Closes the back of a flat reducer in a robot's wrist, keeps its grease in, and holds the rear bearing of the input shaft.

Heights are from the reducer's output face, outward.
- Reducer: ring 80 mm wide with its back face at 16.5; a raised back 56 mm wide ends at 18.5. Inside, back and flexspline leave an opening 42 mm wide. Twelve screw holes for M3 on a 74 mm circle, from 15° every 30°.
- The cam inside ends at 11.
- Bearing 12 × 21 × 5, from 11.5 to 16.5, with its outer ring tight.
- Shaft seal 12 × 19 × 3, ending at 20.
- A pulley turns from 20.75 outward.
- Three bosses of an outer cover, 11 mm wide, come down on the ring at 90°, 180° and 270° on the same circle, and run outward from there.
- Bearing load: 170 N radial.
- 4,250 rpm.
- 1,500 a year.

Space is the problem: bearing and seal must fit between a cam at 11 mm and a pulley at 20.75 mm. The bearing therefore goes into a boss that reaches down inside the reducer.

I turn it from 6061-T6 bar. The pilot and both seats are finished in one set-up, which keeps the shaft central.

- **Boss:** 25 mm across, starting at 11.5 mm, 0.5 mm from the cam. Its 20.99 mm seat grips the bearing by 0.01 mm.
- **Seal seat:** 19 mm. The step between the two seats stops the bearing.
- **Recess:** 56.03 mm wide and 2.2 mm deep. It fits over the reducer's raised back and centres the cover. The back is 2 mm high. A recess of just that depth would have no play, and the cover could land on the back before its flange reaches the ring, so I leave 0.2 mm over the back. The wall above the recess is 1.3 mm.
- **Flange:** 79.5 mm across and 2 mm thick, under the ring's own twelve screws, so no extra fasteners are needed. It goes onto the ring with flange sealant, because grease would creep out between bare metal faces.
- **Notches:** three, 12 mm wide, let the outer cover's bosses reach the ring.

The top ends at 20 mm, 0.75 mm below the pulley.

The model, in OpenSCAD:

```openscad
// Input cover 5.

$fn = 192;
eps = 0.01;

fit = 0.03;
clear_3 = 3.4;

// flat reducer 17
unit_ring_t = 7;
unit_step = 9.5;
unit_back = 2;
unit_cover = 56;
unit_pcd = 74;

ring_screws = 12;

// input 5
rear = [12, 21, 5];
seal = [12, 19, 3];

// input cover: diameter and thickness; diameter and top; the notches pass the forearm cover's bosses; room over the unit's back
flange = [79.5, 2];
cap = [61, 20];
boss = 25;
foot = 11.5;
notch = 12;
room = 0.2;
small_grip = 0.01;

heads = [90, 180, 270];  // the angles of the cover screws that go into ring and hub

ring = unit_step + unit_ring_t;
top = cap[1];
race = rear[1] - small_grip;
shoulder = foot + rear[2];
recess = ring + unit_back + room;

// A round body about z from its profile [diameter, z].
module turned(profile) {
    rotate_extrude()
        polygon([for (p = profile) [p[0] / 2, p[1]]]);
}

// A boss that reaches into the flexspline, with the seats of bearing and seal, and a flange that lies on the reducer's ring.
module input_cover_shape() {
    turned([
        [boss - 0.6, foot],
        [boss, foot + 0.3],
        // centres it on the unit's back, and lets the flange seat on the ring
        [boss, recess],
        [unit_cover + fit, recess],
        [unit_cover + fit, ring],
        [flange[0], ring],
        [flange[0], ring + flange[1]],
        [cap[0], ring + flange[1]],
        [cap[0], top - 0.3],
        [cap[0] - 0.6, top],
        // bore
        [seal[1] + 0.6, top],
        [seal[1], top - 0.3],
        [seal[1], shoulder],
        [race, shoulder],
        [race, foot + 0.3],
        [race + 0.6, foot]
    ]);
}

module ring_holes() {
    for (k = [0 : ring_screws - 1])
        rotate([0, 0, 15 + 360 * k / ring_screws])
            translate([unit_pcd / 2, 0, ring - eps])
                cylinder(d = clear_3, h = flange[1] + 2 * eps);
}

// Slots that run out through the flange's rim.
module notches() {
    for (a = heads)
        rotate([0, 0, a])
            translate([unit_pcd / 2, 0, ring - eps])
                linear_extrude(top - ring + 2 * eps)
                    hull() {
                        circle(d = notch);
                        translate([flange[0] / 2, 0])
                            circle(d = notch);
                    }
}

difference() {
    input_cover_shape();
    ring_holes();
    notches();
}
```
